- Lid over the battery of a warehouse robot, set in the robot's white ABS top shell.
- The shell's rebate is 126.6 x 156.6 mm with 12.3 mm corners, 3 mm deep. An 8 mm ledge runs round the opening inside it.
- Two M3 threaded inserts stand in the ledge, on the long centre line, 74 mm either side of the middle.
- A moving arm passes 2 mm above the shell at one long edge, so the lid must lie flush there.
- Site staff open it with a hex key for each battery change and must be able to lift it out without a special tool.
- It carries nothing but a resting hand. Indoor air with lint.
- 1,500 a year, matching the shell in colour.

The lid is flat and its rebate already fixes the depth, so a mould would buy nothing. I rout, drill and tap it from 3 mm white ABS sheet, the shell's own plastic, which matches in colour and in thermal growth. A laser would melt and scorch the white edge, and ABS gives off hydrogen cyanide as it burns.

At 126 x 156 mm with 12 mm corners it has 0.3 mm of play all round. It drops in by hand, yet leaves little gap for lint. The ledge supports the whole edge, so no ribs are needed.

Two 3.4 mm holes take the M3 screws. They lie at the middle of the short edges, away from the arm that passes over a long edge.

The lid lies flush, so it needs something to lift it by. A notch 4 mm deep in its edge would end over the 8 mm ledge, on which the lid lies flat, and leave a fingernail or hex key nothing to hook under. Instead, a tapped M3 hole goes right through, 4 mm in from one short edge and 30 mm from the long centre line. One of the lid's own M3 x 6 screws, given six turns with the hex key, reaches the ledge with its head still 3 mm proud of the lid, and serves as a handle. Further turns jack up a lid that sticks. The hole ends over the ledge, so it opens no way into the battery bay.

The model, in CadQuery:

```python
"""Battery hatch."""

import cadquery as cq

WALL = 3
HATCH = (126, 156)
HATCH_R = 12
HATCH_LEDGE = 8
CLEAR = {3: 3.4, 4: 4.5, 5: 5.5, 8: 9}
TAP_DRILL = {3: 2.5}
BATTERY_X = -77
HATCH_BOLTS = [(BATTERY_X, side * (HATCH[1] - HATCH_LEDGE) / 2) for side in (-1, 1)]
HATCH_JACK = (30, (HATCH[1] - HATCH_LEDGE) / 2)  # over the ledge, for a screw to lift the lid by


result = (
    cq.Workplane("XY")
    .box(HATCH[0], HATCH[1], WALL, centered=(True, True, False))
    .edges("|Z")
    .fillet(HATCH_R)
    .workplane(origin=(0, 0, 0))
    .pushPoints([(0, y) for _, y in HATCH_BOLTS])
    .circle(CLEAR[3] / 2)
    .cutThruAll()
    .pushPoints([HATCH_JACK])  # drilled here, then tapped M3 right through
    .circle(TAP_DRILL[3] / 2)
    .cutThruAll()
)
```
